- Stationary ring of a sealed ball bearing that swivels in its housing. Axial sizes run from the ball centres.
- Seat: spherical, 46.99 mm. The ring slides in edgewise through slots 20.4 mm wide.
- Eight 7.94 mm balls on a 34 mm circle, with 0.02 mm radial play in the bearing, half of it at this ring.
- On each side a thin steel seal cup, 40.8 mm across, is laid in against a face at 6 mm. Its rim is then spread to 41.8 mm and ends at 7.5 mm.
- Outside each cup a 40.4 mm disc spins, from 7.9 to 8.4 mm.
- Grease waits in a housing groove 2.5 mm wide, centred 4.2 mm to the front.
- A 1.5 × 3 mm spring pin, 3.9 mm to the rear, must stand 1.2 to 2 mm proud.
- Loads: 6.6 kN radial, 1.32 kN axial.
- Quantity: 100,000 a year.

Ball contact sets the material: 100Cr6, turned from a forged ring, hardened through and ground. The grease and pin holes are drilled while it is soft.

The outside is a 47 mm sphere, 17 mm wide, which passes the slots with 3.4 mm to spare. The raceway is 41.95 mm across with a 4.15 mm groove radius, 0.523 of the ball. Shoulders at 39 mm stand 1.5 mm high to take thrust, and 2.5 mm of steel remains behind the groove.

Each seal recess is 41.8 mm across behind a 41 mm mouth. The cup drops in, and its spread rim is trapped by 0.4 mm a side. The same mouth leaves 0.3 mm round the spinning disc.

The 1.2 mm grease hole comes out on the shoulder, 0.4 mm clear of the raceway's edge. The pin sits in a blind hole about 1.6 mm deep and stands 1.4 mm proud.

CAD program (FreeCAD, mm):

```python
"""Outer ring."""

import math

import FreeCAD as App
import Part
from FreeCAD import Vector

SPHERE = 47
GREASE_OFFSET = 4.2
PORT_ANGLE = 129
OUTER_WIDE, OUTER_MOUTH, OUTER_CORNER = 17, 41, 0.5
SHOULDER, LEAD_IN = 39, 0.2
SEAL_Z, SEAL_GROOVE, SEAL_WIDE = 6, 41.8, 1.5
BALL_D = 7.94
BALL_CIRCLE = 34
RACE_R, RADIAL_PLAY = 4.15, 0.02
OUTER_RACE = BALL_CIRCLE + BALL_D + RADIAL_PLAY / 2
GREASE_HOLE = 1.2
PIN_D = 1.5
PIN_LENGTH = 3
PIN_ANGLE, PIN_FOOT, PIN_Z = 10, 21.6, -3.9  # off the middle of its slot, so that it trails as the insert goes in


def radial(angle, radius, z):
    """A point, and the direction that looks outward from the z axis."""
    out = App.Rotation(Vector(0, 0, 1), angle).multVec(Vector(1, 0, 0))
    return out * radius + Vector(0, 0, z), out


def below(point):
    """The same point on the lower half of the section."""
    return Vector(point.x, 0, -point.z)


grease_inlet, grease_out = radial(PORT_ANGLE, SPHERE / 2, GREASE_OFFSET)
pin_seat, pin_out = radial(PIN_ANGLE, PIN_FOOT, PIN_Z)

face, mouth = OUTER_WIDE / 2, OUTER_MOUTH / 2

# The corner is tangent to the end face and to the sphere
corner_z = face - OUTER_CORNER
corner_x = math.sqrt((SPHERE / 2 - OUTER_CORNER) ** 2 - corner_z ** 2)
corner_end = math.atan2(corner_z, corner_x)
corner = [Vector(corner_x + OUTER_CORNER * math.cos(a), 0, corner_z + OUTER_CORNER * math.sin(a))
          for a in (math.pi / 2, (math.pi / 2 + corner_end) / 2, corner_end)]

# Half the width of the race where it meets the shoulder
race_z = math.sqrt(RACE_R ** 2 - (SHOULDER / 2 - OUTER_RACE / 2 + RACE_R) ** 2)

recess = [
    Vector(SHOULDER / 2, 0, race_z),
    Vector(SHOULDER / 2, 0, SEAL_Z),
    Vector(SEAL_GROOVE / 2, 0, SEAL_Z),
    Vector(SEAL_GROOVE / 2, 0, SEAL_Z + SEAL_WIDE),
    Vector(mouth, 0, SEAL_Z + SEAL_WIDE),
    Vector(mouth, 0, face - LEAD_IN),
    Vector(mouth + LEAD_IN, 0, face),
    corner[0],
]

edges = Part.makePolygon(recess).Edges
edges.append(Part.Arc(*corner).toShape())
edges.append(Part.Arc(corner[2], Vector(SPHERE / 2, 0, 0), below(corner[2])).toShape())
edges.append(Part.Arc(*[below(p) for p in reversed(corner)]).toShape())
edges += Part.makePolygon([below(p) for p in reversed(recess)]).Edges
edges.append(Part.Arc(below(recess[0]), Vector(OUTER_RACE / 2, 0, 0), recess[0]).toShape())
section = Part.Face(Part.Wire(edges))

ring = section.revolve(Vector(0, 0, 0), Vector(0, 0, 1), 360)
ring = ring.cut(Part.makeCylinder(GREASE_HOLE / 2, (SPHERE - BALL_CIRCLE) / 2, grease_inlet, grease_out * -1))
ring = ring.cut(Part.makeCylinder(PIN_D / 2, PIN_LENGTH, pin_seat, pin_out))

result = ring
Part.show(result)
```
